This is the back wall of an incubator chamber, 370 x 385 mm inside with 32 mm corner radii. The other walls are 0.8 mm stainless, and end 16 mm in front of the back wall's inner face; they are butt welded to your part.

Datum: middle of the chamber floor, x to the right seen from the front, z up. Fittings that pass through:
- tube 32 mm, welded: (-136, 336)
- grommets for 26 mm holes: (0, 327), (55, 254)
- grommets for 12 mm holes: (-55, 254), (-55, 179)
- tubes 6 mm, welded: (15, 194), (-25, 119), (-85, 99)
- posts with 8 mm spigots, welded: (±92, 349), (±92, 167)

The posts carry a duct of under 10 N, and pillars behind your part tie them to the cabinet. Inside it is 37 °C and 95 % humidity, wiped with ethanol. 3,000 a year.

The wall has to turn forward 16 mm all round, with 32 mm corners. Folding cannot make those corners without seams, so I draw a shallow dish from 0.8 mm stainless 304. At 3,000 a year a press tool is reasonable.

The edge between wall and rim has a 12 mm inside radius, easy to draw and to wipe. It leaves 4 mm of straight rim for the butt weld.

The twelve holes are pierced after drawing, so that the draw cannot pull them out of place, and all lie on the flat. Welded fittings get close holes: 6.05 mm for the small tubes, 8.05 mm for the posts, 32.2 mm for the large tube. Grommet holes are 26 and 12 mm.

The model, in FreeCAD:

```python
"""Chamber back, as seen from behind: x to the left seen from the front, y up, z to the rear.

The origin is in the plane of the rim's edge, midway across and 192.5 mm above the chamber floor.
The places in the constants have x to the right seen from the front, and heights from the bench, 151 mm below that floor.
"""

import FreeCAD as App
import Part
from FreeCAD import Vector

SKIN = 0.8
WALL = 185
FLOOR = 151
CHAMBER_HEIGHT = 385
CORNER = 32
MID = FLOOR + CHAMBER_HEIGHT / 2
BACK_DISH = 16
PORT, PORT_D = (-WALL + 49, FLOOR + 336), 30
FAN, CO2_PROBE, THERMISTOR, DEW_ROD = (0, 478), (55, 405), (-55, 405), (-55, 330)
NOZZLES = [(15, 345), (-25, 270), (-85, 250)]  # gas, sample, breather
POSTS = [(x, z) for z in (500, 318) for x in (-92, 92)]
THIN_GROMMET, WIDE_GROMMET = 12, 26  # holes


def hole(x, y, z, d, reach=4):
    return Part.makeCylinder(d / 2, 2 * reach, Vector(x, y, z - reach))


def pad(width, height, corner, depth):
    """A rounded rectangle, extruded."""
    box = Part.makeBox(width, height, depth, Vector(-width / 2, -height / 2, 0))
    return box.makeFillet(corner, level(box, depth / 2))


def level(part, z):
    return [e for e in part.Edges if abs(e.CenterOfMass.z - z) < 0.01]


def pressed(form):
    """The sheet between a punch and its die."""
    return form(SKIN).cut(form(0))


def back_form(skin):
    form = pad(2 * (WALL + skin), CHAMBER_HEIGHT + 2 * skin, CORNER + skin, BACK_DISH + skin)
    return form.makeFillet(12 + skin, level(form, BACK_DISH + skin))


BACK_HOLES = [(-x, z - MID, d) for d, places in (
    (PORT_D + 2.2, [PORT]), (WIDE_GROMMET, [CO2_PROBE, FAN]), (THIN_GROMMET, [THERMISTOR, DEW_ROD]),
    (6.05, NOZZLES), (8.05, POSTS)) for x, z in places]

back = pressed(back_form)
for x, y, d in BACK_HOLES:
    back = back.cut(hole(x, y, BACK_DISH, d))

result = back
Part.show(result)
```
